Some sides of a toy robot's modules carry no electrical contact and need a plain octagonal cover. Depths run inward from the plane where two modules meet.

- Pocket in the module: octagon, 17.2 mm across flats, floor at 2.4 mm, floor 1 mm thick.
- Three 1.5 mm holes in that floor, 7.6 mm from the centre, at 22.5°, 157.5° and 292.5°, seen from inside the module.
- The cover goes in from outside and must not come out in play.
- A neighbour's sprung button, a dome of 2.5 mm radius, may stand 0.5 mm past the meeting plane at the centre. It should not be pressed.
- Behind the pocket floor a metal ring leaves an octagon of 16.6 mm across flats free.
- Indoor use by children.
- 40,000 a year.

A child may pry at this cover, so it is held from behind. It is an ABS moulding, 17 mm across flats, with three 1.4 mm pegs that pass through the pocket floor and are melted into 2.2 mm heads. The heads stay inside the metal ring. The hole pattern is uneven, so the cover fits one way only.

Its front lies 0.25 mm behind the meeting plane. The plate is 1.05 mm thick and stands on a rim about 1.1 mm wide that reaches the pocket floor. The hollow behind saves plastic and avoids a thick section that would sink.

A dimple 0.3 mm deep in the middle puts its floor at 0.55 mm, just clear of the neighbour's button at 0.5 mm. A 0.3 mm pad behind the dimple keeps the wall at full thickness there.

The gate can sit on the back, out of sight once fitted.

The part in CadQuery (millimetres):

```python
"""Blank floor face."""

import math
import cadquery as cq

DRAFT = 0.6
PEG_D, PEG_HEAD, PEG_HEAD_H, PEG_HOLE = 1.4, 2.2, 0.45, 1.5  # heat-staked pegs
OCTAGON = 17
FACE_FRONT = 0.25
FACE_BACK = 1.3
FACE_CHAMFER = 0.25  # lead-in
FACE_RECESS = 14.8
BUTTON_HOLE = 5.2
TRAY_DEPTH = 2.4
TRAY_T = 1
TRAY_PEG, TRAY_PEG_ANGLES = 7.6, (22.5, 157.5, 292.5)  # its three pegs fit one way only
STRIP = 0.2


def polar(radius, angle):
    return radius * math.cos(math.radians(angle)), radius * math.sin(math.radians(angle))


BEHIND_FACE = cq.Plane((0, 0, -FACE_BACK), (-1, 0, 0), (0, 0, -1))  # the back of the plate, with z pointing into the module
TRAY_PEGS = [polar(TRAY_PEG, angle) for angle in TRAY_PEG_ANGLES]


def octagon(across, back, height):
    """An octagonal prism that starts at the back and narrows along z."""
    return (
        cq.Workplane("XY", origin=(0, 0, -back))
        .transformed(rotate=(0, 0, 22.5))
        .polygon(8, across / math.cos(math.radians(22.5)))
        .extrude(height, taper=DRAFT)
    )


def face_body(back):
    """The octagon that shows, hollow from behind."""
    return (
        octagon(OCTAGON, back, back - FACE_FRONT)
        .faces(">Z").edges().chamfer(0.15)
        .faces("<Z").edges().chamfer(FACE_CHAMFER)
        .cut(octagon(FACE_RECESS, back, back - FACE_BACK))
    )


def pegs(diameter, start, height):
    return (
        cq.Workplane(BEHIND_FACE)
        .workplane(offset=start)
        .pushPoints(TRAY_PEGS)
        .circle(diameter / 2)
        .extrude(height)
    )


def floor_plate():
    """A floor face, with the three pegs that pass through its tray."""
    shank = TRAY_DEPTH + TRAY_T - FACE_BACK - STRIP
    # melted down, a peg fills the last 0.2 mm of its hole and has a head
    return (
        face_body(TRAY_DEPTH)
        .union(pegs(PEG_D, 0, shank))
        .union(pegs(PEG_HOLE, shank, STRIP))
        .union(pegs(PEG_HEAD, shank + STRIP, PEG_HEAD_H))
    )


def add_dimple(part):
    """In place of a button."""
    boss = cq.Workplane("XY", origin=(0, 0, -FACE_BACK - 0.3)).circle(BUTTON_HOLE / 2 + 0.8).extrude(0.3)
    dimple = cq.Solid.makeCone(BUTTON_HOLE / 2 - 0.3, BUTTON_HOLE / 2, 0.3, cq.Vector(0, 0, -FACE_FRONT - 0.3))
    return part.union(boss).cut(cq.Workplane(obj=dimple))


result = add_dimple(floor_plate())
```
